We need a carrier for the pumps, flowmeter and electronics box under the front of a spraying drone. Datum: the frame's flat underside, on the centre line, at the vertical plane on which the box and flowmeter seat from in front.

Four M5 bolts hold it to the frame, 62 mm each side, 17 and 52 mm behind the plane. A cable grommet 24 mm across sits 56 mm behind it. Four pumps hang behind, at 30 and 88 mm each side. Each has two M4 screws 22 mm apart, 83 mm down, and a 10 mm outlet stem that passes forward 106 mm down. The flowmeter has M4 screws 59 mm each side at 106 mm, and a lead with its plug at 102 mm that needs a 14 mm hole. The box has 2.9 mm screws 44 mm each side at 55 mm. Its plugs need 125 x 30 mm clear, between 13 and 43 mm down.

A hard landing puts 100 N fore or aft at 95 mm down. It gets wet with spray; 20,000 a year.

Everything hangs from one horizontal face and one upright face, so a single bend will do. I blank and pierce 2.5 mm 5052-H32 in one die, bend it once and anodise it. All holes are pierced in the flat, which keeps the pumps' stems in line with the flowmeter.

The window for the plugs sets the width. It is 128 x 32 mm, and everything below hangs on what is left beside it. At 214 mm overall, 43 mm remain on each side. The landing load acts 83 mm below the window's top edge: 8.3 N m on 86 x 2.5² / 6 = 90 mm³ gives 93 MPa, about half of this alloy's yield strength. A narrower plate would lose section just there.

The upright ends 120 mm below the frame, with 15 mm corners. Holes of 12 mm pass the 10 mm stems, and 6 mm holes let the frame bolts settle. A 26 mm hole clears the grommet's flange.

CAD program (build123d, mm):

```python
"""Pump bracket. z = 0 is the frame's underside, y = -166 the plane on which box and flowmeter seat; +y points aft."""

import math
from build123d import *

DRAFT = 1.5
M3_CLEAR, M4_CLEAR, M5_CLEAR = 3.4, 4.5, 5.5
FRAME_Z = 503
FRAME_DOWN = 23
KEEL_HOLE = (0, -110)
FEED_HOLE_D = 20
BEAM_BOLTS = [(x, y) for x in (62, 137) for y in (-114, -149)]
WEB_Y, WEB_HALF, BRACKET, BRACKET_BEND, FLANGE_Y = -166, 107, 2.5, 3, -92  # the pumps hang on what the sockets' window leaves of its width
WEB_FOOT, WEB_CORNER = 360, 15
PUMP_X, PUMP_Z, PUMP_SCREWS = (-88, -30, 30, 88), 346, [(-11, 51), (11, 51)]
MODULE_Z = 467
CASE_SCREWS = [(-44, -42), (44, -42)]
STRIP = (-64, 64, -31, 1, 3)
PORT_D = 10
METER_Z = 374
METER_SCREW = 59
METER_LEAD = (0, 0, 4)


def tan(degrees):
    return math.tan(math.radians(degrees))


def rect(x0, x1, y0, y1, r):
    return [(x0, y0, r), (x1, y0, r), (x1, y1, r), (x0, y1, r)]


def both_x(half):
    return [*half, *[(-p[0], *p[1:]) for p in half[::-1]]]


def outline(corners, z=0.0, insets=None, shrink=0.0):
    """The arcs and lines round counter-clockwise corners (x, y, radius), with each side moved in by its inset."""
    insets = insets or [0] * len(corners)
    points, arcs = [Vector(x, y, z) for x, y, _ in corners], []
    for k, point in enumerate(points):
        a, b = (point - points[k - 1]).normalized(), (points[(k + 1) % len(points)] - point).normalized()
        turn, left_a, left_b = a.cross(b).Z, Vector(-a.Y, a.X), Vector(-b.Y, b.X)
        r = max(corners[k][2] - shrink, 0.4) if turn > 0 else -max(corners[k][2] + shrink, 0.4)
        centre = point + (b * (insets[k - 1] + r) - a * (insets[k] + r)) / turn
        arcs.append([centre - way * r for way in (left_a, (left_a + left_b).normalized(), left_b)])
    return [edge for k, arc in enumerate(arcs) for edge in (Edge.make_line(arcs[k - 1][2], arc[0]), Edge.make_three_point_arc(*arc))]


def flank(a, b):
    """The plane, cone or ruled face between two like edges."""
    if a.geom_type == GeomType.LINE:
        return Face(Wire.make_polygon([a @ 0, a @ 1, b @ 1, b @ 0]))
    shift, start, end = b.arc_center - a.arc_center, a @ 0 - a.arc_center, a @ 1 - a.arc_center
    if math.hypot(shift.X, shift.Y) > 1e-6:
        return Face.make_surface_from_curves(a, b)
    return Face.revolve(Edge.make_line(a @ 0, b @ 0), start.get_angle(end), Axis(a.arc_center, start.cross(end)))


def slab(corners, z0, z1, inset=0.0, draft=DRAFT, edge=0.0):
    """An outline raised from z0 to z1, leaning in by the draft (one, or one a side), its far edge rounded."""
    drafts = draft if isinstance(draft, list) else [draft] * len(corners)
    near, leans = [inset / math.cos(math.radians(d)) for d in drafts], [abs(z1 - z0) * tan(d) for d in drafts]
    foot, top = outline(corners, z0, near, inset), outline(corners, z1, [a + b for a, b in zip(near, leans)], inset + min(leans))
    solid = Solid(Shell([Face(Wire(foot)), Face(Wire(top)), *map(flank, foot, top)])).fix()
    return solid.fillet(edge, solid.edges().filter_by_position(Axis.Z, z1 - 0.01, z1 + 0.01)) if edge > 0 else solid


def peg(x, y, z0, z1, d, draft=1.0):
    """A round post or core pin, d across at z0; it narrows toward z1 by the draft, or widens if that is negative."""
    at, length = Plane((x, y, z0), z_dir=(0, 0, z1 - z0)), abs(z1 - z0)
    return Solid.make_cone(d / 2, d / 2 - length * tan(draft), length, at) if draft else Solid.make_cylinder(d / 2, length, at)


def rod(start, way, d, length):
    return Solid.make_cylinder(d / 2, length, Plane(start, z_dir=way))


def remove(*solids):
    add(list(solids), mode=Mode.SUBTRACT)


def web_holes():
    """As x, height above the ground and diameter; the frame's underside is 480 above the ground."""
    return [*[(x + u, PUMP_Z + v, M4_CLEAR) for x in PUMP_X for u, v in PUMP_SCREWS], *[(x, MODULE_Z + y, M3_CLEAR) for x, y in CASE_SCREWS],
            *[(x, METER_Z, PORT_D + 2) for x in PUMP_X], *[(x, METER_Z, M4_CLEAR) for x in (-METER_SCREW, METER_SCREW)], (0, METER_Z + METER_LEAD[2], 14)]


def web_outline(top):
    """Heights are from the frame's underside."""
    return both_x([(WEB_HALF, WEB_FOOT - FRAME_Z + FRAME_DOWN, WEB_CORNER), (WEB_HALF, top, 1)])


def flange_holes():
    return [*[(x, y, M5_CLEAR + 0.5) for x, y in both_x(BEAM_BOLTS[:2])], (*KEEL_HOLE, FEED_HOLE_D + 6)]


top, foot = FRAME_Z - FRAME_DOWN, WEB_FOOT
with BuildPart() as bracket:
    with BuildSketch(Plane.YZ) as section:
        Polygon((WEB_Y, foot - top), (WEB_Y + BRACKET, foot - top), (WEB_Y + BRACKET, -BRACKET), (FLANGE_Y, -BRACKET), (FLANGE_Y, 0), (WEB_Y, 0), align=None)
        fillet(section.vertices().sort_by_distance((WEB_Y + BRACKET, -BRACKET))[0], BRACKET_BEND)
        fillet(section.vertices().sort_by_distance((WEB_Y, 0))[0], BRACKET_BEND + BRACKET)
    extrude(amount=WEB_HALF, both=True)
    add(Plane.XZ * slab(web_outline(5), 0, 1 - WEB_Y, draft=0), mode=Mode.INTERSECT)
    remove(*[rod((x, WEB_Y - 1, z - top), (0, 1, 0), d, 5) for x, z, d in web_holes()], *[peg(x, y, 1, -4, d, 0) for x, y, d in flange_holes()])
    remove(Pos(0, WEB_Y, MODULE_Z - top) * Rot(X=90) * slab(rect(*STRIP), -4, 1, draft=0))

result = bracket.part
```
